Ahead of the scrubber's right rear wheel hangs a small rubber flap. It needs something to hang from.

Coordinates are from the floor under the rear axle: x right, y forward, z up. The plastic band above has a level underside at z = 312, with two M5 threaded inserts at x = 456, y = 192 and 222. The flap is 56 mm wide and 4 mm thick, and reaches from z = 130 down to z = 22; its inner face is at x = 484, and two M5 screws hold it at z = 115, also at y = 192 and 222. The tyre reaches forward to y = 155.

Expect knocks of 50 N sideways at the lower end, and constant splashing. 500 a year.

The two fixings face different ways, one down and one sideways, so a single right-angle bend joins them: a 42 mm flange under the band and a 212 mm leg down to the flap.

It is 52 mm wide, which leaves 11 mm beside each screw and 26 mm to the tyre. The leg stops at z = 100, 15 mm below the flap's screws, so most of the rubber hangs free and can give.

A 50 N knock at the flap's lower end, 290 mm below the band, makes 50 x 290 = 14,500 N mm. The weakest place is the flange across its two 5.5 mm holes, 41 mm of metal: in 4.76 mm plate that is 94 MPa, far below the yield of S235.

That thickness also lets the lower holes be tapped M5, so the flap comes off from outside without a spanner behind it. The upper holes are plain, for screws into the inserts. Laser-cut, one bend, painted.

CAD program (CadQuery, mm):

```python
"""Flap bracket.

x and z are the brief's; y = 0 lies midway between the screws, 207 ahead of the rear axle."""

import cadquery as cq

PLATE_5 = 4.76
BEND_5 = 6
FLAP_X, FLAP_SCREWS, FLAP_LEVELS = 484, (192, 222), (22, 130, 312)

top, half = FLAP_LEVELS[2], (FLAP_SCREWS[1] - FLAP_SCREWS[0]) / 2

bracket = (
    cq.Workplane("XZ")
    .polyline([
        (FLAP_X, FLAP_LEVELS[1] - 30),
        (FLAP_X, top),
        (FLAP_X - 42, top),
        (FLAP_X - 42, top - PLATE_5),
        (FLAP_X - PLATE_5, top - PLATE_5),
        (FLAP_X - PLATE_5, FLAP_LEVELS[1] - 30),
    ])
    .close()
    .extrude(half + 11, both=True)
)
bracket = bracket.edges("|Y and >X and >Z").fillet(BEND_5 + PLATE_5)
bracket = bracket.edges(
    cq.selectors.NearestToPointSelector((FLAP_X - PLATE_5, 0, top - PLATE_5))
).fillet(BEND_5)

bracket = (
    bracket
    .copyWorkplane(cq.Workplane("XY", origin=(FLAP_X - 28, 0, top)))
    .pushPoints([(0, -half), (0, half)])
    .circle(5.5 / 2)
    .cutBlind(-PLATE_5)
    .copyWorkplane(cq.Workplane("YZ", origin=(FLAP_X, 0, FLAP_LEVELS[1] - 15)))
    .pushPoints([(-half, 0), (half, 0)])
    .circle(5 / 2)
    .cutBlind(-PLATE_5)
)

result = bracket
```
